This half of a toy robot's gearcase carries gears, motor, front wheel and one leg; x runs outward from the parting face, and places are (y rearward, z above the floor) in mm. A 4.2 journal turns at (6.5, 6.2); steel pins of 1.0 × 10 at (2.5, 16.7), (3.2, 10.9) and (−2.3, 8.9) reach x 5.1, their gears starting at x −0.95, 3.7 and 2.15; a motor 6 across at (−3.3, 17) spans x −2 to 10; a leg with a 3.9 bore rocks at (0, 24.5), held by a 1.7 × 6 screw seated at x 15.85, and 25 N bears there up to x 10.5; and a 1.5 × 10 wheel pin at (−11, 3.5) swings 12 degrees about its end at x 5. The battery hatch's M1.6 nut, centred at x 0 and z 25 with its front face at y 9.3, must be kept from dropping forward out of its pocket. The other half brings 2.7 spigots, 0.5 long, at (−9.6, 13) and (9.2, 14.6), and 1.7 × 10 screws enter them from this side; 200,000 a year.

Every axis runs along x, so one ABS moulding pulled that way forms all the bores, with side walls of 1 mm and a floor of 1.2.

The pins press into holes of 0.99 down to a floor, and bosses round them end 0.1 short of the gears. The journal runs in 4.35. The motor's sleeve starts at 5.9 and opens outward, so the can slides in and grips at the end.

Two halves located at too many points would not close. The middle pin locates them, the front socket is a slot pointing at that pin and only stops rotation, and the rear socket has 0.3 of room.

The leg turns on a 3.7 post moulded with the case. 25 N at 5.1 from the wall gives 128 N mm / 5.6 mm³ = 23 MPa. The wheel pin's seat is round at its outer end and 0.55 longer at x 2.4, which lets the pin swing. A tail with a skid and a small horn complete the edge.

The model, in CadQuery:

```python
"""Gearbox right. Its x and y are the brief's y and z, and its z is the brief's x reversed: the finished half reaches outward along -z from the parting at z = 0."""

import math
import cadquery as cq

WALL = 1.2
DRAFT = 0.7
PLAY, RUN = 0.1, 0.2  # where pieces only sit or run on steel, and where moulded ones run on each other
SNUG, LEAD_IN = 0.06, 0.3  # play of a gear on ground or drawn steel; chamfer at a bore's mouth or a post's end
PILOT = 1.35
SCREW_HOLE = 1.9
SPIGOT = 0.5
LONG = 6
PACK_Y = 14.3
HATCH_SCREW_Z = 25
HATCH_SINK = 1.0
HATCH_SCREW_L = 4
NUT_H = 1.3
LEG_GAP = 1.4
HIP_Z = 24.5
HIP_POST = 3.7
HIP_X = 15.7
MODULE = 0.3
PINION = 10
WHEEL = 29
OUTPUT = 28
WHEEL_TOOTH = (0.85, 1.6)
WHEEL_W, PINION_W, GEAR_STEP = 1.2, 1.8, 1.55
MOTOR_D = 6
PIN_GRIP = 0.01
CASE_X, CASE_WALL, CUP_X = 5.4, 1.0, (3, 9)
GEAR_PIN, GEAR_PIN_L, GEAR_PIN_X = 1, 10, 5.1  # the pins are pressed into the right half, down to a floor
PIN_CAP = 0.4  # a low cap backs that floor
CASE_SPIGOT, CASE_ROOM = 2.7, 0.3  # the middle pin locates the halves, and the front spigot clocks them in a slot that points at it; the other pins and the rear spigot have room
TYRE_D = 12.4
JOURNAL_D = 4.2
STEER_D = 7
STEER_PIN = 1.5
STEER_PIN_L = 10
STEER_ANGLE = 12
LOBE_X, LOBE_R, STEER_PIVOT, STEER_POCKET = (2.4, 7.2), 2.1, -5, 5.25  # the pocket takes a pin of 9.75 to 10.25
SKID = (13.2, 2.6, 2)  # y, z, radius
UP, DOWN = (0, 0, 1), (0, 0, -1)


def step(start, length, angle):
    return start[0] + length * math.cos(math.radians(angle)), start[1] + length * math.sin(math.radians(angle))


def bearing(a, b):
    return math.degrees(math.atan2(b[1] - a[1], b[0] - a[0]))


def slope(angle):
    return math.tan(math.radians(angle))


CENTRES = MODULE * (PINION + WHEEL) / 2
AXLE, HIP, STEER = (6.5, TYRE_D / 2), (0, HIP_Z), (-11, STEER_D / 2)
PIN_B = step(AXLE, MODULE * (PINION + OUTPUT) / 2, 125)
PIN_C = step(PIN_B, CENTRES, 200)
PIN_A = step(PIN_B, CENTRES, 97)
MOTOR = step(PIN_A, CENTRES, 177)
GEAR_PLACES = [PIN_A, PIN_B, PIN_C, PIN_B]
GEAR_X = [CASE_X - WALL - 0.25 - WHEEL_W - PINION_W - k * GEAR_STEP for k in range(4)]
OUTPUT_X = -CASE_X + WALL + PLAY
CASE_SCREWS = [(-9.6, 13), (9.2, 14.6)]


def post(at, way, d, length, draft=0.5):
    """A round boss or hole, d across at its start, that widens along way."""
    if draft:
        return cq.Solid.makeCone(d / 2, d / 2 + length * slope(draft), length, cq.Vector(at), cq.Vector(way))
    return cq.Solid.makeCylinder(d / 2, length, cq.Vector(at), cq.Vector(way))


def mouth(at, way, d, size=LEAD_IN):
    """The lead-in of a hole, d across, that starts at a face and runs along way."""
    start = cq.Vector(at) - cq.Vector(way) * 0.05
    return cq.Solid.makeCone(d / 2 + size + 0.05, d / 2 - 0.05, size + 0.1, start, cq.Vector(way))


def belt(circles, z=0.0):
    """The outline at height z of a band laid anticlockwise round circles (x, y, radius)."""
    ways = [bearing(a, b) - math.degrees(math.acos((a[2] - b[2]) / math.dist(a[:2], b[:2]))) for a, b in zip(circles, circles[1:] + circles[:1])]
    band = cq.Workplane("XY", origin=(0, 0, z)).moveTo(*step(circles[0], circles[0][2], ways[-1]))
    for k, c in enumerate(circles):
        start, end, after = ways[k - 1], ways[k - 1] + (ways[k] - ways[k - 1]) % 360, circles[(k + 1) % len(circles)]
        band = band.threePointArc(step(c, c[2], (start + end) / 2), step(c, c[2], end)).lineTo(*step(after, after[2], end))
    return band.close()


NUT_Y = PACK_Y - HATCH_SINK - HATCH_SCREW_L + NUT_H  # the face that the nut bears on; the thread leaves the nut before it meets the hatch
WHEEL_ROOM = MODULE * (WHEEL / 2 + WHEEL_TOOTH[0]) + 0.22


def case_outline(wall=0.0):
    r = WHEEL_ROOM + CASE_WALL - wall
    return belt([(*AXLE, r - 0.15), (*CASE_SCREWS[1], 2.2 - wall), (*HIP, 2.9 - wall), (*CASE_SCREWS[0], 2.2 - wall), (*PIN_C, r)])


def steer_travel(x):
    return (x - STEER_PIVOT) * slope(STEER_ANGLE)


def nose_outline():
    return belt([(STEER[0] - steer_travel(STEER_PIN_L / 2), STEER[1], LOBE_R), (*STEER, LOBE_R)], LOBE_X[0])


def nose_arm():
    return belt([(STEER[0] + 0.8, STEER[1] + 0.4, 1.4), (PIN_C[0] - 1.5, PIN_C[1] - 3.4, 1.8)], LOBE_X[0])


# built from the parting up along +z
floor = CASE_X - WALL
ends = {PIN_A: PLAY - GEAR_X[0], PIN_B: PLAY - GEAR_X[3], PIN_C: PLAY - GEAR_X[2]}

case = case_outline().extrude(CASE_X, taper=DRAFT)

# the tail, which ends in a skid,
case = case.union(belt([SKID, (AXLE[0] + 4, AXLE[1] - 1, 2)]).extrude(LEG_GAP - 0.3))
# and the horn, which keeps the hatch's nut in its pocket
y, z = NUT_Y - NUT_H - RUN, HATCH_SCREW_Z - 1
horn = cq.Workplane("XY").polyline([(y, z), (y - 7, z), (y - 5, z - 4), (y, z - 1.3)]).close().extrude(LEG_GAP - 0.3)
case = case.union(horn)

# the nose, which carries the front wheel
case = case.union(nose_arm().extrude(CASE_X - LOBE_X[0] - 0.3))
case = case.union(nose_outline().extrude(LOBE_X[1] - LOBE_X[0], taper=DRAFT))

case = case.cut(case_outline(CASE_WALL).extrude(floor, taper=DRAFT))
for at in CASE_SCREWS:
    case = case.union(post((*at, 0), UP, 4, CASE_X - 0.5))

# bosses space the gears on their pins, and leave room for the wheels beside them
wheels = list(zip([*GEAR_PLACES, AXLE], [*(x + PINION_W for x in GEAR_X), OUTPUT_X]))
for at, z in ends.items():
    boss = cq.Workplane(obj=post((*at, z), UP, 3.4, CASE_X - 0.5 - z))
    for place, x in wheels:
        if place != at:
            boss = boss.cut(post((*place, -5), UP, 2 * WHEEL_ROOM, 5.25 - x, 0))
    case = case.union(boss).union(post((*at, CASE_X + PIN_CAP), DOWN, 2.5, 0.7))

# the hip's post, with the hole in which a screw forms its thread, 0.8 deeper than the screw reaches
hip_end = HIP_X + 0.15
hip = cq.Workplane(obj=post((*HIP, hip_end), DOWN, HIP_POST, HIP_X - floor)).faces(">Z").edges().chamfer(LEAD_IN)
case = (
    case.union(hip)
    .cut(post((*HIP, hip_end - LONG - 0.8), UP, PILOT - 0.05, LONG + 1.3))
    .cut(post((*HIP, 8), DOWN, 1.5, 5))
)

bore = JOURNAL_D + 1.5 * PLAY
case = case.cut(post((*AXLE, 0), UP, bore, 9, 0)).cut(mouth((*AXLE, floor), UP, bore, 0.25))
hole = GEAR_PIN - PIN_GRIP
for at, z in ends.items():
    case = case.cut(post((*at, GEAR_PIN_X), DOWN, hole, GEAR_PIN_L, 0)).cut(mouth((*at, z), UP, hole, 0.2))

# the front wheel's pin rolls along this slot's roof: rearward as the robot advances, forward in reverse
slots = []
for x, more in ((LOBE_X[0], 0.06), (STEER_POCKET, 0)):
    travel, width = max(steer_travel(-x), 0.02), STEER_PIN + RUN + more
    slots.append(cq.Workplane("XY", origin=(STEER[0] - travel / 2, STEER[1], x)).slot2D(travel + width, width).val())
case = case.cut(cq.Workplane(obj=cq.Solid.makeLoft(slots, True)))

# the motor's sleeve goes on inside
sleeve = floor - CUP_X[0] + 0.1
lobe = belt([(*MOTOR, 1.4), (*step(MOTOR, 4.4, bearing(MOTOR, PIN_A)), 0.9)], CUP_X[0])
case = (
    case.union(post((*MOTOR, CUP_X[1]), DOWN, MOTOR_D + 2.2, CUP_X[1] - floor))
    .union(post((*MOTOR, CUP_X[0]), UP, MOTOR_D + 2, sleeve, DRAFT))
    .union(lobe.extrude(sleeve, taper=-DRAFT))
    .cut(post((*MOTOR, CUP_X[0]), UP, MOTOR_D - PLAY, 7))
    .cut(mouth((*MOTOR, CUP_X[1]), DOWN, MOTOR_D))
)

for at in CASE_SCREWS:
    case = case.cut(post((*at, CASE_X + 0.5), DOWN, SCREW_HOLE, 7))

# sockets for the spigots
socket = CASE_SPIGOT + SNUG
case = case.cut(
    cq.Workplane("XY", origin=(*CASE_SCREWS[0], 0))
    .slot2D(CASE_ROOM + socket, socket, bearing(CASE_SCREWS[0], PIN_B))
    .extrude(SPIGOT + 0.05)
)
case = case.cut(
    cq.Workplane("XY", origin=(*CASE_SCREWS[1], 0))
    .circle((CASE_SPIGOT + CASE_ROOM) / 2)
    .extrude(SPIGOT + 0.05)
)

result = case.mirror("XY")
```
